This plate closes the free end of a linear slide, supports the end of its screw, stops the carriage and holds one end of a snap-on dust cover. Heights are from the slide's underside: two M4 threads 34 mm apart at 10 mm, two 3 mm dowels 36 mm apart at 5 mm that stand out 3.5 mm, and the screw axis at 42.5 mm, with a 22 x 6 mm ball bearing flush with the slide's end that must be free to move lengthwise; the screw ends 8.5 mm past that face. The cover is 50 mm wide and 1 mm thick, runs 6 to 7 mm past the slide's end, hangs down to 41.5 mm, has its inner top at 58.5 mm, and has springy ribs 42.2 mm apart at 53 mm. Grease points lie behind the plate at 22.5 and 28 mm; a stalled motor can press the carriage on it with 1,260 N, and 1,500 are made yearly.

The plate is 6061-T6 flat bar, 50 x 60 x 10 mm. Bearing seat, dowel seats, holes and cover relief are all on or through the inner face, so one set-up cuts them true to each other.

The bearing seat is 7 mm deep for a 6 mm bearing, which leaves 1 mm of float. An 18 mm hole behind it leaves a 2 mm shoulder and lets the screw end through.

Above 39.8 mm the plate is cut back 7 mm round a head that carries the cover. Ears 47.6 mm wide centre the skirts with 0.2 mm each side. The ribs snap into a neck under a brow 43 mm wide. The remaining 3 mm closes the cover's end.

Two 4 mm holes admit a grease needle. The fixing screws sit low: at stall each takes about 1,260 x 42.2 / 9.7 / 2 = 2.7 kN, so the plate is no stop for overruns at speed.

The model, in FreeCAD:

```python
"""Far plate. Origin in the face that meets the base, at the level of the base's underside."""

import math
import FreeCAD as App
import Part
from FreeCAD import Vector

AXIS_Z = 42.5  # screw axis above the underside
LEAD_IN = 0.3  # chamfer at bores and seats
CORNER_R = 2.6  # only carries the relief's outline past the plate's edge; the inside corners have NECK_R
M4_CLEAR = 4.5
M4_CBORE = 8
DRILL_POINT = 118
PLATE_DOWEL = (3, 10, 3.5)
DOWEL_PLAY = 0.02
DOWEL_SLOT = 1
DOWEL_ROOM, REAM_STOCK = 0.5, 0.2  # beyond a dowel's end, and again beyond the reamer's; what the drill leaves
SEAT_Z = 12  # plane in the slide that its guide stands on; the lower grease point is measured from it
END_SCREW_Y, END_SCREW_Z = 17, 10
END_DOWEL_Y, END_DOWEL_Z = 18, 5
OIL_HOLE_Z = 10.5
PLATE_T, PLATE_R = 10, 2.5
PLATE_Z = 0.3  # the plate's lower edge is raised so that the slide bears on its base alone
PLATE_CBORE_DEPTH = 4.5
FAR_PLATE_W, FAR_PLATE_H = 50, 60
RELIEF_DEPTH, RELIEF_Z = 7, 39.8
FAR_BEARING = (10, 22, 6)
FAR_SEAT_DEPTH, FAR_HOLE = 7, 18  # the outer ring floats by 1
GREASE_HOLE = 4  # at the far stop a needle nozzle reaches ball nut and guide block, with cover and load on
HEAD_Z, HEAD_TOP_W, HEAD_R = 58.5, 41.4, 0.8
BROW_W, BROW_Z = 43, 53.7  # the cover's ribs snap under it
NECK_W, NECK_Z, NECK_R = 39.8, 51.3, 2.1  # to the corners, before they are rounded
EAR_W, EAR_Z, EAR_R = 47.6, 49.5, 1.5  # the skirts hang 0.2 clear of the ears
NIPPLE_DROP = 14.5
SIDES = (-1, 1)
END_SCREWS = [(side * END_SCREW_Y, END_SCREW_Z) for side in SIDES]
END_DOWELS = [(side * END_DOWEL_Y, END_DOWEL_Z) for side in SIDES]
GREASE_HOLES = [(0, AXIS_Z - NIPPLE_DROP), (0, SEAT_Z + OIL_HOLE_Z)]


def across(x, y, z, facing, diameter, depth):
    """A round hole along x, from a face that looks toward facing (1 or -1)."""
    return Part.makeCylinder(diameter / 2, depth, Vector(x, y, z), Vector(-facing, 0, 0))


def point_length(diameter):
    return diameter / 2 / math.tan(math.radians(DRILL_POINT / 2))


def blind_hole(y, z, *steps):
    """A hole from x = 0 into the plate, as (diameter, depth) steps, that ends in the drill's point."""
    corners, top = [Vector(0, y, z)], 0
    for diameter, depth in steps:
        corners += [Vector(-top, y + diameter / 2, z), Vector(-depth, y + diameter / 2, z)]
        top = depth
    corners += [Vector(-top - point_length(steps[-1][0]), y, z), corners[0]]
    profile = Part.Face(Part.makePolygon(corners))
    return profile.revolve(Vector(0, y, z), Vector(1, 0, 0), 360)


def seat_depth(dowel):
    """How deep the piece that sits on a dowel is reamed or slotted."""
    return dowel[2] + DOWEL_ROOM


def reamed_hole(y, z, dowel, fit, depth):
    """A dowel's hole from x = 0 into the plate."""
    return blind_hole(y, z, (dowel[0] + fit, depth), (dowel[0] - REAM_STOCK, depth + DOWEL_ROOM))


def dowel_slot(y, z, dowel):
    """A dowel's slot along y, from x = 0 into the plate."""
    r = (dowel[0] + DOWEL_PLAY) / 2
    low, high = y - DOWEL_SLOT / 2, y + DOWEL_SLOT / 2
    outline = Part.Wire([
        Part.LineSegment(Vector(0, low, z - r), Vector(0, high, z - r)).toShape(),
        Part.Arc(Vector(0, high, z - r), Vector(0, high + r, z), Vector(0, high, z + r)).toShape(),
        Part.LineSegment(Vector(0, high, z + r), Vector(0, low, z + r)).toShape(),
        Part.Arc(Vector(0, low, z + r), Vector(0, low - r, z), Vector(0, low, z - r)).toShape(),
    ])
    return Part.Face(outline).extrude(Vector(-seat_depth(dowel), 0, 0))


def both_sides(half):
    """The corners (y, z, radius) of a symmetric outline, from those of its +y half."""
    return half + [(-y, z, r) for y, z, r in reversed(half)]


def rounded_outline(corners):
    """A face at x = 0 through corners (y, z, radius)."""
    points = [Vector(0, y, z) for y, z, _ in corners]
    bends = []
    for i, (_, _, radius) in enumerate(corners):
        corner = points[i]
        if not radius:
            bends.append([corner])
            continue
        back = (points[i - 1] - corner).normalize()
        ahead = (points[(i + 1) % len(points)] - corner).normalize()
        inward = (back + ahead).normalize()
        half_angle = back.getAngle(ahead) / 2
        reach = radius / math.tan(half_angle)
        middle = corner + inward * (radius / math.sin(half_angle) - radius)
        bends.append([corner + back * reach, middle, corner + ahead * reach])
    edges = []
    for i, bend in enumerate(bends):
        edges.append(Part.LineSegment(bends[i - 1][-1], bend[0]).toShape())
        if len(bend) == 3:
            edges.append(Part.Arc(*bend).toShape())
    return Part.Face(Part.Wire(edges))


def rim(part, x, diameter):
    """The round edges of that diameter in the face at x."""
    return [
        e for e in part.Edges
        if isinstance(e.Curve, Part.Circle)
        and abs(e.Curve.Radius - diameter / 2) < 1e-6
        and abs(e.Curve.Center.x - x) < 1e-6
        and abs(e.CenterOfMass.x - x) < 1e-6
    ]


def head_corners():
    """From the ear up: the neck that takes the cover's rib, the brow that holds it, and the ramp that leads it in."""
    return [(EAR_W / 2, EAR_Z, EAR_R), (NECK_W / 2, NECK_Z, NECK_R), (BROW_W / 2, BROW_Z, HEAD_R), (HEAD_TOP_W / 2, HEAD_Z, HEAD_R)]


def relief_corners():
    """The line above which the far plate is cut back for the cover."""
    return both_sides([(FAR_PLATE_W / 2 + 3 * CORNER_R, RELIEF_Z, 0), (EAR_W / 2, RELIEF_Z, NECK_R), *head_corners()])


outline = rounded_outline(both_sides([(FAR_PLATE_W / 2, PLATE_Z, PLATE_R), (FAR_PLATE_W / 2, PLATE_Z + FAR_PLATE_H, PLATE_R)]))
plate = outline.extrude(Vector(-PLATE_T, 0, 0))
plate = plate.makeChamfer(LEAD_IN, [e for e in plate.Edges if abs(e.CenterOfMass.x + PLATE_T) < 1e-6])

relief = rounded_outline([(FAR_PLATE_W, FAR_PLATE_H + 1, 0), *relief_corners(), (-FAR_PLATE_W, FAR_PLATE_H + 1, 0)])
plate = plate.cut(relief.extrude(Vector(-RELIEF_DEPTH, 0, 0)))

plate = plate.cut(across(0, 0, AXIS_Z, 1, FAR_HOLE, PLATE_T))
plate = plate.cut(across(0, 0, AXIS_Z, 1, FAR_BEARING[1], FAR_SEAT_DEPTH))
plate = plate.makeChamfer(LEAD_IN, rim(plate, 0, FAR_BEARING[1]))

for y, z in END_SCREWS:
    plate = plate.cut(across(-PLATE_T, y, z, -1, M4_CLEAR, PLATE_T))
    plate = plate.cut(across(-PLATE_T, y, z, -1, M4_CBORE, PLATE_CBORE_DEPTH))
for y, z in GREASE_HOLES:
    plate = plate.cut(across(0, y, z, 1, GREASE_HOLE, PLATE_T))

plate = plate.cut(reamed_hole(*END_DOWELS[0], PLATE_DOWEL, DOWEL_PLAY, seat_depth(PLATE_DOWEL)))
plate = plate.cut(dowel_slot(*END_DOWELS[1], PLATE_DOWEL))
# the chamfer runs on from the slot's round ends along its straight sides
plate = plate.makeChamfer(LEAD_IN, rim(plate, 0, PLATE_DOWEL[0] + DOWEL_PLAY))

result = plate
Part.show(result)
```
